Please design the rail that joins a robot's carrier to the conveyor frame on top of it, one along each side. Measure from the robot's centre, x across and y along.

Below it runs a 6.35 mm steel web, x 264.5 to 270.9, whose top edge can be cut to suit your part. Above it lies the 1.9 mm deck, underside 340.1 mm from the floor, then the conveyor frame's 4.8 mm foot. That foot has clearance holes for M12 at x 320, y ±160 and ±440, and takes a 10 mm dowel at x 320, y 300. The other side is the same, turned half round.

The conveyor's posts press down at x 265, y 0 and ±500, with up to 6.5 kN each. Side panels have their inner faces at x 358, and the nose panels begin at y ±575. The conveyor must come off and go back without realigning. 500 a year.

The posts stand almost exactly over the web, so the rail hardly bends. What sets its thickness is thread. In 12.7 mm of S355 an M12 holds over slightly more than its own diameter, so no nuts are needed where no spanner could reach.

It is a flat bar, 100 x 1,144 mm, laser-cut. The width runs from x 245 to 345: far enough inward to leave a ledge for a weld on both sides of the web, and 25 mm past the screw line.

Welding will pull the frame, so the holes wait. Only when the frame is finished are the four M12 drilled and tapped and the dowel's hole reamed to 9.97 mm for a press fit, all in one jig. With one dowel in each rail, at opposite ends, the conveyor finds its place again. The same piece turned round serves the other side.

CAD program (CadQuery, mm):

```python
"""Top rail. Origin in the middle of its underside, which lies at x 295, y 0 from the robot's centre and 327.4 above the floor."""

import cadquery as cq

T13 = 12.7
TOP_RAIL_X0, TOP_RAIL_X1, DECK_Y = 245, 345, 572
MOUNT_X, MOUNT_Y, DOWEL_Y = 320, (-440, -160, 160, 440), 300
DOWEL_PRESS = 9.97


def flat_plate(w, h, t, *holes):
    """A rectangular plate; holes: (diameter, places) each."""
    plate = cq.Workplane("XY").rect(w, h).extrude(t)
    for d, places in holes:
        tools = cq.Workplane("XY").pushPoints(places).circle(d / 2).extrude(t)
        plate = plate.cut(tools)
    return plate


TOP_RAIL_X = (TOP_RAIL_X0 + TOP_RAIL_X1) / 2

x = MOUNT_X - TOP_RAIL_X

result = flat_plate(TOP_RAIL_X1 - TOP_RAIL_X0, 2 * DECK_Y, T13, (12, [(x, y) for y in MOUNT_Y]), (DOWEL_PRESS, [(x, DOWEL_Y)]))
```
